An arm's shoulder must report when it leaves its range of ±100°, and on which side of a home mark it stands. Two inductive M8 switches, fixed in the frame, look up at a radius of 41 mm, with their faces 1 mm above the frame, and sense steel at up to 2 mm; with the arm at mid-range they lie at 25° (limit) and 62° (home) in the link's frame. The limit switch must see steel over the whole range and lose it 1° past either end. Your target turns with the link, under its hub, in a gap of 8 mm above the frame; a pin stands beyond a radius of 51. The hub's face runs from Ø50 to Ø66 and has two Ø4 pins on a radius of 30, at -35° and 85°, standing out 6 mm. From below, a ring with a face of Ø41 to Ø48 clamps the target under the shaft nut's full force. The shaft is Ø40. Twelve a year.

Range plus 1° at each end asks for 202° of steel, so the cam is a disc with a lobe from -76° to 126°. The same lobe's edge serves the home switch, at -64° of arm travel. The lobe is Ø90 and covers the switch's whole face, which ends at a radius of 45. Beside it the disc is only Ø66, 4 mm inside the face, so the switch lets go clearly. Radial flanks keep the switching angle independent of the switch's exact radius.

C45 is magnetic and bears the clamping. The ring presses inside Ø48 and the hub outside Ø50, so the disc carries the nut's force in shear; 6 mm gives it over 900 mm² there and leaves 2 mm to the frame and 1 mm to the switches' faces, half of their reach. It is turned from bar and the lobe milled. One pin is pressed in a round hole. The other sits in a slot that points at the first, which takes up the error in pin distance but still fixes the angle.

CAD program (build123d, mm):

```python
"""Shoulder cam. A disc under the hub, pressed on one pin and clocked by the other; the flanks of its lobe are radial."""

import math
from dataclasses import dataclass
from build123d import *

SHOULDER_RANGE = 100
TRIP = 1
LEAD_IN = 0.5
CUP_FIT = 0.04
DOWEL_FIT = 0.02
SLOT_PLAY, SLOT_TRAVEL = 0.05, 1  # the second pin of a pair sits in a slot that points at the first
CAM_PIN_SEAT = (4 - DOWEL_FIT, 7)


@dataclass(frozen=True)
class Size:
    """What differs between the shoulder's and the elbow's drive."""

    bell_d: float
    neck_d: float
    top: float  # top of the bell
    bell_low: float
    neck_top: float
    ratio: int
    ring_d: float  # strain wave set: ring gear, its width and bolt circle, how far it sinks into the bell
    ring_w: float
    ring_pcd: float
    ring_sunk: float
    teeth_d: float
    cup_l: float  # from the ring gear's seat to the cup's output face
    boss_d: float
    boss_bore: float
    boss_pcd: float
    dowel: tuple  # the cup's two dowels: diameter, length, and how deep they sit in the shaft
    input_d: float  # motor shaft, its key, and the wave generator's hub
    input_key: tuple
    input_hub: tuple
    screw: int
    room_d: float  # cored room round the cup
    shaft_d: float
    collar_d: float
    bearing: tuple  # outside diameter, width, outer ring's width, roller, its lean, rollers
    seat: float  # back of the upper outer ring
    spacer_d: float  # wide enough for the keys to pass the lip of its seal
    abutment_d: float  # the most that may bear on an inner ring beside its cage
    seal_d: float
    hub_top: float
    hub_low: float
    key: tuple  # width, height, length, depth in the shaft
    key_z: tuple
    key_angle: float
    lug_top: float
    lug_low: float
    stub_d: float
    stub_low: float
    thread: float
    cam_d: float
    cam_pin_r: float
    travel: tuple
    switch_angles: tuple  # limit switch and home switch
    adapter_d: float
    adapter_neck: float
    adapter_h: float
    adapter_pcd: float
    spigot_d: float  # the wave generator passes this bore
    motor_pcd: float
    motor_d: float
    motor_foot_d: float
    motor_angle: float

    ring_seat = property(lambda j: j.top - j.ring_sunk)
    cup_low = property(lambda j: j.ring_seat - j.cup_l)
    cup_boss_t = property(lambda j: round(0.08 * j.teeth_d))
    dowel_seat = property(lambda j: (j.dowel[0] - DOWEL_FIT, j.dowel[2]))
    bearing_d = property(lambda j: j.bearing[0])
    bearing_t = property(lambda j: j.bearing[1])
    seat_d = property(lambda j: j.bearing_d - CUP_FIT)
    cored_d = property(lambda j: j.spacer_d + 5)
    seal_floor = property(lambda j: j.seat - CAGE_ROOM - SEAL_W)
    lower_seat = property(lambda j: j.lug_top - LUG_LIP)
    dust_seal_top = property(lambda j: j.lug_top - LUG_LEDGE)
    stub_top = property(lambda j: j.lower_seat - j.bearing_t)
    cam_z = property(lambda j: j.hub_low - CAM_T)
    cam_lobe = property(lambda j: (j.switch_angles[0] - j.travel[1] - TRIP, j.switch_angles[0] - j.travel[0] + TRIP))  # it covers the limit switch over the whole travel
    cam_pins = property(lambda j: [polar(j.cam_pin_r, sum(j.cam_lobe) / 2 + side * CAM_PIN_ANGLE) for side in (-1, 1)])
    motor_z = property(lambda j: j.top + j.adapter_h)
    adapter_recess = property(lambda j: j.ring_w - j.ring_sunk + j.screw + 1)
    keyway_r = property(lambda j: j.shaft_d / 2 - j.key[3] + j.key[1] + 0.3)


SHOULDER = Size(
    bell_d=146, neck_d=104, top=255, bell_low=220, neck_top=180,
    ratio=100, ring_d=110, ring_w=14, ring_pcd=100, ring_sunk=7, teeth_d=81.3, cup_l=23.8, boss_d=52, boss_bore=26, boss_pcd=40, dowel=(5, 16, 9.5),
    input_d=14, input_key=(5, 16, 3), input_hub=(31.4, 6.2), screw=5, room_d=85,
    shaft_d=40, collar_d=52, bearing=(68, 19, 14.5, 6.6, 12.4, 22), seat=153, spacer_d=50, abutment_d=46, seal_d=62,
    hub_top=98, hub_low=-99, key=(12, 8, 50, 5), key_z=(68, -21), key_angle=90,
    lug_top=-107, lug_low=-145, stub_d=50, stub_low=-175, thread=36, cam_d=90, cam_pin_r=30, travel=(-SHOULDER_RANGE, SHOULDER_RANGE), switch_angles=(25, 62),
    adapter_d=140, adapter_neck=120, adapter_h=26, adapter_pcd=130, spigot_d=82, motor_pcd=96, motor_d=108, motor_foot_d=120, motor_angle=-45)
SEAL_W = 7
DUST_SEAL_W = 5
CAGE_ROOM = 4
LUG_LEDGE = 2
LUG_LIP = LUG_LEDGE + DUST_SEAL_W + CAGE_ROOM  # above each lower bearing a dust seal lies under a ledge
CAM_T, CAM_BASE_D, CAM_CORNER, CAM_PLAY, CAM_PIN, CAM_PIN_ANGLE = 6, 66, 5, 0.2, (4, 12), 60


def outline(points, plane=Plane.XZ):
    """A closed sketch through (u, v) points; a third number rounds that corner."""
    with BuildSketch(plane) as sketch:
        Polygon(*[p[:2] for p in points], align=None)
        for u, v, radius in (p for p in points if len(p) > 2):
            fillet(sketch.vertices().sort_by_distance((u, v, 0))[0], radius)
    return sketch.sketch


def polar(radius, angle, z=0.0):
    return Vector(radius * math.cos(math.radians(angle)), radius * math.sin(math.radians(angle)), z)


def pin_slot(pin_d, first, second, plane):
    """The slot for the second pin of a pair: it stops the piece from turning about the first, and takes up the error in their distance."""
    with BuildSketch(Plane(second, x_dir=Vector(second) - Vector(first), z_dir=plane.z_dir)) as slot:
        SlotCenterToCenter(SLOT_TRAVEL, pin_d + SLOT_PLAY)
    return slot.sketch


def lead_in(d, z, way, size=1.0):
    """The chamfer at the mouth of a bore that opens upward (1) or downward (-1) at height z."""
    with BuildPart(mode=Mode.PRIVATE) as cone:
        revolve(outline([(0, z), (d / 2 + size, z), (d / 2 - 1, z - way * (size + 1)), (0, z - way * (size + 1))]), Axis.Z)
    return cone.part


j = SHOULDER

start, end = j.cam_lobe
with BuildPart() as cam:
    with BuildSketch() as plan:
        with BuildLine():
            lobe = CenterArc((0, 0), j.cam_d / 2, start, end - start)
            base = CenterArc((0, 0), CAM_BASE_D / 2, end, 360 - (end - start))
            Line(lobe @ 1, base @ 0)
            Line(base @ 1, lobe @ 0)
        make_face()
        fillet(plan.vertices().filter_by(lambda v: math.hypot(v.X, v.Y) < CAM_BASE_D / 2 + 1), CAM_CORNER)
    extrude(amount=CAM_T, dir=(0, 0, 1))
    Hole((j.shaft_d + CAM_PLAY) / 2)
    add(lead_in(j.shaft_d + CAM_PLAY, CAM_T, 1, LEAD_IN), mode=Mode.SUBTRACT)
    with Locations(j.cam_pins[0]):
        Hole(CAM_PIN_SEAT[0] / 2)
    extrude(pin_slot(CAM_PIN[0], *j.cam_pins, Plane.XY), CAM_T, mode=Mode.SUBTRACT)

result = cam.part
```
